A cleaning robot keeps its computer, drives and circuit boards in a shallow steel box behind its front shell. This part closes the box in front and above against splashes.

x is measured from the middle, y rearward from the drive axle, z from the floor.
- The box has side walls with inner faces at x = ±158, and a back wall at y = -345.
- Its front lips lie at y = -485 and reach out to x = ±218. They hold M4 nuts at x = ±178, z = 450, 520, 575 and 695.
- A steel tray forms the floor, at z = 425.
- A steel plate with a camera stands ahead of the box, its rear face at y = -487, across x = ±120 and up to z = 538. Two screws hold it, behind a cover that four more hold; both come off before this part.
- A bundle of leads rises to the robot's head at x = 0, y = -400, through a grommet for a 36 mm hole. The leads stay connected when this part comes off forward.
- Fitters change boards and fuses between x = ±130, z = 580 to 705, without removing the whole part.
- One per robot, 1,200 a year.

Front and roof meet at one edge, so a single bend makes both from one 1.5 mm sheet. It carries no load, and aluminium 5052 bends well and needs no paint inside the shell.

The front is 376 mm wide and overlaps the lips, where eight 4.5 mm holes take the M4 screws. The roof is only 314 mm wide, so it slips between the side walls with 1 mm on each side. It lies at z = 727 to 728.5 and ends 7 mm short of the back wall.

The leads to the head would trap a closed roof. From the 36 mm hole a slot 16 mm wide runs back to the edge, so the lid draws off forward while the leads stay where they are. This slot and the gap at the back stay open; whether splashes reach them is to be tested.

Boards and fuses are reached through a window of 290 x 158 mm, which is larger than the area they fill. A separate flat hatch closes it and shares the four upper screws, so a fitter undoes four screws for a fuse. For everything it is fourteen: the camera's plate stands 0.5 mm ahead of the lid and bars its way, so the four screws of the cover and the two of the plate come out before the lid's eight.

The part in CadQuery (millimetres):

```python
"""Electronics lid."""

import cadquery as cq

SIDES = (-1, 1)
MAST_LIP_Y = -485
TRAY_Z = (422, 425)
MAST_Y = -343
TRUNK_Y = -400
LID_SCREWS, HATCH_SCREWS = (tuple((s * 178, z) for s in SIDES for z in row) for row in ((450, 520), (575, 695)))
BOX_HATCH = (-145, 145, 554, 712)  # boards, fuses and plugs lie behind it


def plate(u0, u1, v0, v1, r):
    """A plate with round corners, as thick as the lid's front and in its place."""
    return (
        cq.Workplane("XZ", origin=(0, MAST_LIP_Y, 0))
        .center((u0 + u1) / 2, (v0 + v1) / 2)
        .rect(u1 - u0, v1 - v0)
        .extrude(t)
        .edges("|Y")
        .fillet(r)
    )


t, top = 1.5, 727.75
inner, outer = (MAST_LIP_Y, top - t / 2), (MAST_LIP_Y - t, top + t / 2)

lid = (
    cq.Workplane("YZ")
    .polyline([
        (outer[0], TRAY_Z[1] + 1),
        outer,
        (MAST_Y - 9, outer[1]),
        (MAST_Y - 9, inner[1]),
        inner,
        (inner[0], TRAY_Z[1] + 1),
    ])
    .close()
    .extrude(157, both=True)
    .edges(cq.selectors.NearestToPointSelector((0, *inner)))
    .fillet(t)
    .edges(cq.selectors.NearestToPointSelector((0, *outer)))
    .fillet(2 * t)
)
lid = lid.union(plate(-188, 188, TRAY_Z[1] + 1, 720, 4))

screws = (
    cq.Workplane("XZ", origin=(0, MAST_LIP_Y, 0))
    .pushPoints(LID_SCREWS + HATCH_SCREWS)
    .circle(4.5 / 2)
    .extrude(t)
)
lid = lid.cut(screws)

trunk = cq.Workplane("XY", origin=(0, TRUNK_Y, top - 1))
lid = lid.cut(trunk.circle(36 / 2).extrude(2))
lid = lid.cut(trunk.box(16, MAST_Y - TRUNK_Y, 2, centered=(True, False, False)))  # the lid draws off the head's leads
lid = lid.cut(plate(*BOX_HATCH, 10))

result = lid
```
